- Warns the operator of a lifter that the carriage is nearly down: the carriage presses one end of this lever, and the other end raises a rod with a flag.
- Datum: x from the mast's front face to the rear, z from the floor.
- Pivot: 8 mm shoulder screw at x = 170, z = 118, with room for a part up to 7 mm thick.
- Carriage: a 12.7 mm round bar at x = 104 comes down until its underside is at z = 110.7. The warning should start 10 to 15 mm earlier.
- Rod: 7.9 mm square, at x = 350, its foot at z = 105 at rest. It weighs 4 N, must rise at least 30 mm and stops at 42.
- The lever passes a plate at x = 115 through a slot 10 mm wide, z 92 to 124, and a beam below with its top at z = 88.
- 300 a year.

The arms are 66 mm to the bar and 180 mm to the rod, a ratio of 2.7. With the front end's top at z = 124 the bar presses it over its last 13.5 mm, and the rod rises about 38 mm: easily seen, and short of its stop.

The forces are tiny, so it is a flat lever laser cut from 6.35 mm S235 and zinc plated. The long tail outweighs the front, so the lever falls back by itself and rests against the top of the slot. It needs no spring.

The risk is the tail wandering sideways from under the rod. With a bore only 6.35 mm long, every 0.1 mm of play lets it stray 2.8 mm. So the bore is reamed to 8.03 mm. Round the pivot the lever is 26 mm deep, and it tapers to 10 and 12 mm at the ends.

The model, in CadQuery:

```python
"""Flag rocker."""

import cadquery as cq

PLATE = 6.35
TABLE_LOW = 138
FLAG_X = 350
ROCKER_AT = (170, 118)
ROCKER_TAIL_Z = 105
HEEL_AT = (104, -21)
HEEL_D = 12.7
ROCKER_TIP_Z = TABLE_LOW + HEEL_AT[1] - HEEL_D / 2 + 13.5  # the heel presses it over the last 13.5
ROCKER_BORE = 8.03  # reamed, so that the tail stays under the flag rod

(x, z), tip = ROCKER_AT, HEEL_AT[0] - 5
corners = [
    (tip, ROCKER_TIP_Z),
    (tip, ROCKER_TIP_Z - 10),
    (x, z - 13),
    (FLAG_X + 16, ROCKER_TAIL_Z - 12),
    (FLAG_X + 16, ROCKER_TAIL_Z),
    (FLAG_X - 20, ROCKER_TAIL_Z),
    (x, z + 13),
    (x - 25, ROCKER_TIP_Z),
]
outline = (
    cq.Sketch()
    .polygon(corners + corners[:1])
    .vertices()
    .fillet(2)
    .reset()
    .push([ROCKER_AT])
    .circle(ROCKER_BORE / 2, mode="s")
    .reset()
)
rocker = cq.Workplane("XZ").placeSketch(outline).extrude(PLATE / 2, both=True)

result = rocker
```
